On each flank of a circuit breaker a plate is needed that closes the opening in the front cover's side and passes earth current from the mechanism's strap to the outer bracket. Measured rearward and upward in mm from the M8 bolt that clamps strap, plate and a spacer 18 mm across together, the housing offers M6 threads on three level pads at (41, 52), (49, 140) and (114, 52); the cover's opening has its corners at (11.5, 153.5), (-53.5, 97.5), (-53.5, -10.5) and (20.5, -14.5), and the bracket stands 11.5 mm outside the pads. The bolt may carry half of the breaker's 42 kg, a hand may push on the front edge with 50 N, and 40,000 are needed a year for indoor switchboards.

All the faces it meets are parallel, so a flat blank does the job. It is pierced and blanked from 3 mm DC01 sheet, and without bends or countersinks the same piece fits either flank.

The front edge follows the cover's opening with a gap of 0.5 to 0.7 mm. This nose reaches 53 mm ahead of the M8 bolt, which braces it, and the nearest housing screw lies 41 mm further back. A push of 50 N on its tip, 107 mm wide, bends it by about 0.1 mm (50 x 53² x 94 / 3EI). The weight matters little, as 206 N on the M8 bolt presses the hole with 206 / (8 x 3) = 9 MPa.

The plate is blackened rather than painted, because paint under the strap and spacer would break the earth path. Holes are 6.6 mm for the M6 screws and 9 mm for the bolt; two more of 6.6 mm lie in the nose.

The part in OpenSCAD (millimetres):

```openscad
// Side plate.

$fn = 96;

CLEAR_6 = 6.6;
CLEAR_8 = 9;
SIDE_T = 3;
SIDE_SCREWS = [[152, 100], [160, 188], [225, 100]];
SIDE_NOSE = [[123, 201], [58, 145], [58, 38], [132, 34]];
SIDE_REAR = 236;
SIDE_HOLES = [[84, 130], [84, 150]];
LOWER_BOLT = [111, 48];
CORNER_R = 2;
eps = 0.01;

module discs(d, centres) {
    for (c = centres)
        translate([c[0], c[1], -eps])
            cylinder(d = d, h = SIDE_T + 2 * eps);
}

module outline() {
    offset(r = CORNER_R)
        offset(delta = -CORNER_R)
            polygon(concat(SIDE_NOSE, [
                [SIDE_REAR, SIDE_NOSE[3][1]],
                [SIDE_REAR, SIDE_NOSE[0][1]]
            ]));
}

// The points are measured rearward from the breaker's front face and upward from its feet; this shift puts the origin at the M8 bolt.
translate([-LOWER_BOLT[0], -LOWER_BOLT[1], 0])
    difference() {
        linear_extrude(SIDE_T) outline();
        discs(CLEAR_6, concat(SIDE_SCREWS, SIDE_HOLES));
        discs(CLEAR_8, [LOWER_BOLT]);
    }
```
